A bought screw feeder, 186 x 125 mm and 2.5 kg, stands beside the right-hand table of a screwdriving machine. It needs a shelf that returns it to the same place after it is lifted out for emptying. Datum: the feeder's middle; plus is right and rear.

The shelf rests on a stand of 30 x 60, with its middle at (35, 55). M5 screws come from above at y = 35 and 75. Two 3 mm pins stand 4 proud at x = 25, y = 31 and 79.

Four angle-shaped corner pieces, with walls 8 thick, locate the feeder's case. Each has two M3 threads in its underside, one along each side of the case, 4 outside it and 8 from its corner. They are set at assembly to 0.1 all round. A bar of 12 x 64 stands at x = -99.1, y = 12, with M3 screws 30 apart from above. A moving table's fixture passes at x = -110. Expect a hand leaning on any corner with 50 N. 300 a year.

Nothing may stand up under the feeder, so the M5 heads sink 5.2 mm into the shelf. The pin holes come 5 mm deep from below. A 10 mm plate of 6061-T6 leaves 4.8 mm under the heads, and a hand on the far corner, 190 mm from the stand's middle, does no harm. On a strip only 60 mm wide, like the stand, less the two 9.5 mm counterbores, 50 N x 190 mm / 683 mm³ is 14 MPa.

The plate is milled, with the two pin holes reamed to 3.02 mm. The pins bring the shelf back to its place after repair, and the screws only clamp.

The corner pieces are screwed from below through 3.8 mm holes. That is 0.4 mm over normal clearance, so each can be set to the case with a feeler. The bar's M3 threads are in the plate itself.

The outline is 210 x 157 with 4 mm corners. It ends at x = -106, which leaves 4 mm sideways to the moving fixture. That clears, but it can trap a finger and needs a guard.

The model, in FreeCAD:

```python
"""Right feeder shelf."""

import FreeCAD as App
import Part
from FreeCAD import Vector


def grid(across, along, u=0, v=0):
    """The corners of a rectangle about (u, v); two spots if one side is 0."""
    return sorted({(u + i * across / 2, v + j * along / 2) for i in (-1, 1) for j in (-1, 1)})


CLEAR = {3: 3.4, 4: 4.5, 5: 5.5, 6: 6.6, 8: 9}  # ISO 273
COUNTERBORE = {3: 6.2, 4: 8, 5: 9.5, 6: 11}
PIN_SLIP = 3.02
PIN_DEPTH = 5
BIT_Y = 190
BASE_W = 800
SIDE_W = 30
SIDE_X = (BASE_W - SIDE_W) / 2
FEEDER = (186, 125, 138)
FEEDER_X = 350
FEEDER_SHELF, FEEDER_SHELF_T, FEEDER_PLAY = ((-104, 106), (-72, 85)), 10, 0.2
FEEDER_STOP, FEEDER_STOP_Y, FEEDER_STOP_PITCH = (12, 64, 8), 12, 30
FEEDER_STOP_X = (FEEDER[0] + FEEDER_PLAY + FEEDER_STOP[0]) / 2
STAND_Y = 245
STAND_PITCH = 40
STAND_SINK = 5.2
STAND_PINS = grid(0, 48, 10)
CORNER_SCREW = (8, -4)


def shifted(spots, u=0, v=0):
    return [(a + u, b + v) for a, b in spots]


def holes(d, span, spots):
    return [Part.makeCylinder(d / 2, span[1] - span[0], Vector(x, y, span[0])) for x, y in spots]


def counterbores(level, thread, sink, depth, spots):
    return [
        bore.fuse(head)
        for bore, head in zip(
            holes(CLEAR[thread], (level - depth, level), spots),
            holes(COUNTERBORE[thread], (level - sink, level), spots),
        )
    ]


def pad(us, vs, radius, thickness):
    box = Part.makeBox(us[1] - us[0], vs[1] - vs[0], thickness, Vector(us[0], vs[0], -thickness))
    return box.makeFillet(radius, [e for e in box.Edges if e.BoundBox.ZLength > thickness / 2])


CORNER_PLACES = [
    App.Placement(Vector(x, y, 0), App.Rotation(Vector(0, 0, 1), turn))
    for (x, y), turn in zip(grid(FEEDER[0] + FEEDER_PLAY, FEEDER[1] + FEEDER_PLAY), (0, -90, 90, 180))
]
CORNER_SCREWS = [tuple(at.multVec(Vector(*spot, 0)))[:2] for at in CORNER_PLACES for spot in (CORNER_SCREW, CORNER_SCREW[::-1])]


def feeder_shelf():
    shelf = pad(*FEEDER_SHELF, 4, FEEDER_SHELF_T)
    cuts = counterbores(0, 5, STAND_SINK, FEEDER_SHELF_T, grid(0, STAND_PITCH, FEEDER_X - SIDE_X, STAND_Y - BIT_Y))
    cuts += holes(PIN_SLIP, (-FEEDER_SHELF_T, PIN_DEPTH - FEEDER_SHELF_T), shifted(STAND_PINS, FEEDER_X - SIDE_X, STAND_Y - BIT_Y))
    cuts += holes(CLEAR[3] + 0.4, (-FEEDER_SHELF_T, 0), CORNER_SCREWS)  # wide, to set the corners to the case with a feeler
    cuts += holes(3, (-FEEDER_SHELF_T, 0), grid(0, FEEDER_STOP_PITCH, FEEDER_STOP_X, FEEDER_STOP_Y))
    return shelf.cut(cuts).removeSplitter()


result = feeder_shelf().mirror(Vector(0, 0, 0), Vector(1, 0, 0))
Part.show(result)
```
